A drone's liquid tank rests on two bent tubes of 12 mm diameter. Each tube end lies between two frame plates and needs a solid support under it. Four supports a machine, 1,200 a year.

Take the tube's M4 screw as zero, y outward along the tube:
- The support fills the 34 mm between the lower plate and the tube's underside.
- The tube's screw comes down through the tube at y = 0.
- Two M4 screws come up through the lower plate at y = 3 and y = 28, on the same line.
- The tube begins to bend at y = 45; the plate ends at y = 39.
- Sideways there is room for 6 mm on one side of the screw line and 6.5 mm on the other, where an arm clamp's corner stands. The arm's 40 mm tube slants past on that side too: it leaves 6.1 mm at y = −7, and less further in.
- In a pull-up the tank presses down with 155 N at y = 153.
- Spray can get in.

The tank's load tips the tube over the support's outer end, so that end should lie as far out as the plate allows. I run the block from y = −7 to y = 38. The load is then 115 mm beyond the edge and the screw 38 mm behind it, so the screw pulls 155 × 115 / 38 = 470 N, which M4 holds easily. The edge also stays 7 mm short of the tube's bend.

That makes a plain block of 10 × 45 × 34 mm. The 10 mm width fits the 12.5 mm gap and leaves 3 mm of metal on each side of an M4 thread. At the inner end the block clears the arm's tube by 1 mm, so it can't run further in at this width. I saw it from 6061 flat bar, then drill and tap it in a jig: 12 mm of thread from above, 10 mm from below. The blind holes stop short of each other. It is anodised with the threads masked.

CAD program (CadQuery, mm):

```python
"""Rim block, under an end of the bent tube (the rim). y = 0 is the block's middle, 15.5 mm outward of the tube's screw; z = 0 is its underside."""

import cadquery as cq

CLAMP_H = 46
RIM_D = 12
RIM_SCREW_Y = 167
BLOCK_Y, BLOCK_L, BLOCK_T, BLOCK_H, BLOCK_SCREW_Y = 182.5, 45, 10, CLAMP_H - RIM_D, 12.5  # a block bears each end of a rim, which is undrilled where it bends most


def drill(d, depth, tip):
    """A hole to cut, from the origin up; tip is the size of the drill that leaves its point in it."""
    return (
        cq.Workplane("XZ")
        .polyline([
            (0, 0),
            (d / 2, 0),
            (d / 2, depth),
            (tip / 2, depth),
            (tip / 2, depth + 3),
            (0, depth + 3 + 0.18 * tip),
        ])
        .close()
        .revolve(360, (0, 0), (0, 1))
    )


block = cq.Workplane("XY").box(BLOCK_T, BLOCK_L, BLOCK_H, centered=(True, True, False))
block = block.cut(
    drill(4, 12, tip=3.3)
    .rotate((0, 0, 0), (1, 0, 0), 180)
    .translate((0, RIM_SCREW_Y - BLOCK_Y, BLOCK_H))
)
for y in (BLOCK_SCREW_Y, -BLOCK_SCREW_Y):
    block = block.cut(drill(4, 10, tip=3.3).translate((0, y, 0)))

result = block
```
